- Job: holds the rear ends of two hinge pins under a small quadcopter's body, and forms the belly's skin there.
- Datum: middle plane (x), ground (z), and the face toward the hinge arms (y = 0, aft positive).
- Pins at x ±7.2, z 8.7. Their ends are 1.4 across, 0.9 long with the last 0.2 chamfered, knurled to 1.5, behind 2.0 shoulders that bear on y = 0.
- Toothed arms turn on the pins in front of the plate and sweep a radius of 7.65. The opposite plate's face is at y -4.0.
- Folding loads each pin with 9 N across its axis, half of it on this plate.
- The body's lands are at z 4.4, with 1.4 screws from below at x ±12.3, y 2.8; heads 2.5 x 0.6.
- Belly: z 1.1 out to x ±12.5, then sloping to z 4.4 at x ±15.5.
- Above z 4.4 there is 1.04 behind the face.
- 300,000 a year, outdoors in dry weather.

The plate must grip two knurled pins in a wall barely 1 mm thick, so I take glass-filled nylon, injection moulded. The upright is 1.3 thick in its foot, up to z 4.4, and still 0.92 at the pins, enough for their 0.9 ends.

The holes are 1.39, and the knurl bites into them. The hole's 0.1 lead-in and the pin's 0.2 chamfer leave 0.6 of each end to bear. Half of 9 N on 1.4 x 0.6 mm is 5.4 MPa, which is low. The upright ends at z = 11.5 and leaves 2.1 of material above each hole.

Two round ears of 2.2 radius reach aft to the screws. Each keeps 1.2 under the screw head, and the head stays at least 0.3 inside the belly line. The ears' lower edges follow the belly's slope.

A tongue 4.8 wide, 1.1 thick at its root and 1.0 at its tip, runs forward at belly level between the arms. Its corners stay about 0.4 outside the teeth's sweep.

CAD program (FreeCAD, mm):

```python
"""Tail plate. The face toward the hinge arms, y = 0 in the brief, lies at y = 57.1 here; x and z are the brief's."""

import FreeCAD as App
import Part
from FreeCAD import Vector
from math import radians, tan

DRAFT = 0.6
WALL = 1.0
GAP = 0.1
SIDES = (1, -1)
CLEAR_D = 1.6
SPOT_D = 2.9
HALF, NOSE, TAIL = 15.5, -63.4, 63.3
BELLY = 1.1
DECK = 28.6
FLOOR = BELLY + WALL
BILGE_X, BILGE_Z = 12.5, 4.4
MODULE = 0.45
TEETH = 32
HINGE_X, HINGE_Z = MODULE * TEETH / 2, 8.7
FRONT_SLOT = (-42.2, -38.2)
REAR_SLOT = (53.1, 57.1)
PIN_END = (1.4, 0.9)
PIN_GRIP = 0.01
PIN_HOLE = PIN_END[0] - PIN_GRIP
PLATE_TOP, EAR_R, EAR_T = 11.5, 2.2, 1.2


def outline(points):
    """A face inside the points."""
    return Part.Face(Part.makePolygon(points + points[:1]))


def slope(height):
    """What the draft takes off over a height."""
    return height * tan(radians(DRAFT))


def bilge():
    """The body's cross-section, with its two long chamfers."""
    wide = HALF + 1
    high = BELLY + (wide - BILGE_X) * (BILGE_Z - BELLY) / (HALF - BILGE_X)
    points = [(-BILGE_X, BELLY), (BILGE_X, BELLY), (wide, high), (wide, DECK + 2), (-wide, DECK + 2), (-wide, high)]
    return outline([Vector(x, NOSE, z) for x, z in points])


def plate_ears():
    """The plate's foot, and round ears that reach from it past the screws."""
    root = face + WALL / 2
    height = seat + EAR_T - BELLY
    solids = [Part.makeBox(2 * (half - GAP), back - root, height, Vector(GAP - half, root, BELLY))]
    for side in SIDES:
        x = side * screw_x
        left, right = Vector(x - EAR_R, screw_y, BELLY), Vector(x + EAR_R, screw_y, BELLY)
        sides = Part.makePolygon([right, Vector(x + EAR_R, root, BELLY), Vector(x - EAR_R, root, BELLY), left])
        end = Part.Arc(left, Vector(x, screw_y + EAR_R, BELLY), right).toShape()
        solids.append(Part.Face(Part.Wire(sides.Edges + [end])).extrude(Vector(0, 0, height)))
    return solids


face, back, half, screw_x, screw_y, seat, bridge = REAR_SLOT[1], 58.4, 13.4, 12.3, 59.9, 3.2, 2.4
taper = slope(PLATE_TOP - BELLY)

plate = outline([
    Vector(-half, face, BELLY),
    Vector(-half, face + WALL, BELLY),
    Vector(-half, face + WALL - taper, PLATE_TOP),
    Vector(-half, face, PLATE_TOP),
]).extrude(Vector(2 * half, 0, 0))

flank = outline([
    Vector(-half, face - 1, BELLY),
    Vector(half, face - 1, BELLY),
    Vector(half - taper, face - 1, PLATE_TOP),
    Vector(taper - half, face - 1, PLATE_TOP),
]).extrude(Vector(0, back - face + 2, 0))
corners = [e for e in flank.Edges if e.CenterOfMass.z > PLATE_TOP - 0.01 and abs(e.CenterOfMass.x) > 1]
plate = plate.common(flank.makeFillet(3, corners))

reach = face - (FRONT_SLOT[1] - FRONT_SLOT[0] - GAP)
tongue = outline([
    Vector(-bridge, face, BELLY),
    Vector(-bridge, face, FLOOR + GAP),
    Vector(-bridge, reach, FLOOR),
    Vector(-bridge, reach, BELLY),
]).extrude(Vector(2 * bridge, 0, 0))

plate = plate.multiFuse(plate_ears() + [tongue]).removeSplitter()
plate = plate.common(bilge().extrude(Vector(0, TAIL - NOSE, 0)))

holes = []
for side in SIDES:
    hinge = Vector(side * HINGE_X, face, HINGE_Z)
    screw = Vector(side * screw_x, screw_y, BELLY)
    holes += [
        Part.makeCylinder(PIN_HOLE / 2, back - face, hinge, Vector(0, 1, 0)),
        Part.makeCone(PIN_HOLE / 2 + GAP, PIN_HOLE / 2, GAP, hinge, Vector(0, 1, 0)),
        Part.makeCylinder((SPOT_D - 0.2) / 2, seat - BELLY, screw),
        Part.makeCylinder(CLEAR_D / 2, seat + EAR_T - BELLY, screw),
    ]
for hole in holes:
    plate = plate.cut(hole)

result = plate.removeSplitter()
Part.show(result)
```
